The front of a rover's hull, 432 mm wide and 200 mm high, needs a door through which batteries are changed, one a year. From the middle of the door's lower edge, two hinges take M3 screws at x = ±104 and ±122, z = 190, and two clips take M4 screws at x = ±118, z = 10; an 80 mm fan with its grille sits at (0, 114) on a 71.5 mm square of M3 screws, and a name plate's holder at (154, 99) on a 100 mm square of 2.9 mm screws from behind. It carries only these fittings, about half a kilogram, and keeps out sand and dust.

The door bears almost nothing, so its weight decides its thickness. In 2 mm 5052 it comes to about 0.44 kg; 5 mm plate would weigh 1.1 kg. It stays flat, and the laser cuts outline, fan opening and clearance holes in one go.

It is 436 mm wide, so it covers the hull's end with 2 mm to spare on each side. The fan's opening is 76 mm, just inside the 80 mm frame, which leaves a rim for the frame to lie on.

Hinges and clips are screwed on from outside, and those screws are undone whenever the door comes off. An M4 thread in 2 mm of soft sheet has under three turns and would soon strip. The panel therefore has reamed holes for pressed-in steel nuts, four for M3 and two for M4. The fan's and the holder's screws pass through plain 3.4 mm holes.

The part in CadQuery (millimetres):

```python
"""Front panel, drawn flat as seen from the front: x across, y up from the ground, so its lower edge, the brief's z = 0, is at y = 180. Its inner face is z = 0."""

import cadquery as cq

FRONT_T = 2
SIDE_X = 216
CLEARANCE = 180
DECK_Z = 380
HINGE_X = 113
HINGE_PITCH = 18
HINGE_REACH = 10
FRONT_CLIP_X = 118
CLIP_RISE = 10
VENT_Z = 294
FAN = 80
FAN_PITCH = 71.5
SIGN_X = 154
SIGN_Z = 279
SIGN_PITCH = 100
CLEAR = {2: 2.4, 3: 3.4, 4: 4.5, 5: 5.5, 6: 6.6, 8: 8.5}
CLINCH = {3: (4.2, 6.3, 1.5), 4: (5.4, 7.9, 2.2), 5: (6.4, 8.7, 3.2)}
SIDES = (-1, 1)


def corners(w, h, x=0, y=0):
    return [(x + i * w / 2, y + j * h / 2) for i in SIDES for j in SIDES]


HINGE_SCREW_X = [s * HINGE_X + k * HINGE_PITCH / 2 for s in SIDES for k in SIDES]
FAN_SCREWS, SIGN_SCREWS = corners(FAN_PITCH, FAN_PITCH, 0, VENT_Z), corners(SIGN_PITCH, SIGN_PITCH, SIGN_X, SIGN_Z)
FRONT_NUTS = {3: [(x, DECK_Z - HINGE_REACH) for x in HINGE_SCREW_X], 4: [(s * FRONT_CLIP_X, CLEARANCE + CLIP_RISE) for s in SIDES]}

result = (
    cq.Workplane("XY")
    .center(0, (CLEARANCE + DECK_Z) / 2)
    .rect(2 * (SIDE_X + FRONT_T), DECK_Z - CLEARANCE)
    .extrude(FRONT_T)
    .edges("|Z")
    .fillet(1)
    .faces(">Z")
    .workplane(origin=(0, 0, FRONT_T))
    .pushPoints([(0, VENT_Z)])
    .hole(FAN - 4)
    .pushPoints(FAN_SCREWS + SIGN_SCREWS)
    .hole(CLEAR[3])
)

# Holes for self-clinching nuts
for d, places in FRONT_NUTS.items():
    result = result.faces(">Z").workplane(origin=(0, 0, FRONT_T)).pushPoints(places).hole(CLINCH[d][0])
```
